A joint of our snake robot turns on a small ball bearing, 5 × 13 × 4, pressed into a cheek. Its inner ring has a face 7.6 mm across and rests on a fixed aluminium boss. The boss has a seat, 5 mm across and 2.5 deep, and below that an M3 thread.

Design the piece that centres the ring on the boss and lets an M3 button-head screw clamp it there. It must go in from outside, and come out by hand once the screw is removed, because that is how the joint is opened for repair. The sideways load reaches 150 N when a neighbouring servo stalls. With the bearing's outer face as datum, nothing should stand more than 4 mm out, screw head included. 80 a year.

An M3 screw alone would leave the ring loose, so a sleeve fills the gap. It is 4.99 mm across, which slides into the 5 mm bearing and seat by hand, and its 3.2 mm bore clears the screw.

Length matters most. Bearing and seat together are 6.5 mm deep, and the sleeve is 6.2 mm. It stops 0.3 mm short of the bottom, so the screw's force goes through the flange into the ring and clamps it on the boss.

The flange is 7 mm across, inside the ring's 7.6, so it can't rub on the seal. At 1 mm thick it leaves the screw head 2.65 mm out. The wall is only 0.9 mm, so it is turned in stainless steel. Journal, flange and bore are cut in one chucking and run true to each other.

The part in CadQuery (millimetres):

```python
"""Pivot spacer. Passes through the bearing into the boss's seat, and draws out again; z = 0 is the flange's face on the inner ring"""

import cadquery as cq

BEARING_W = 4
SEAT_DEPTH = 2.5
SPACER_D, SPACER_FLANGE, SPACER_BORE, SPACER_EDGE = 7, 1, 3.2, 0.3
SPACER_FIT, SPACER_L = 4.99, BEARING_W + SEAT_DEPTH - 0.3

spacer = (
    cq.Workplane("XY")
    .circle(SPACER_FIT / 2)
    .extrude(-SPACER_L)
    .faces("<Z")
    .edges()
    .chamfer(SPACER_EDGE)
)
flange = cq.Workplane("XY").circle(SPACER_D / 2).extrude(SPACER_FLANGE)

result = spacer.union(flange).faces(">Z").workplane(origin=(0, 0, 0)).hole(SPACER_BORE)
```
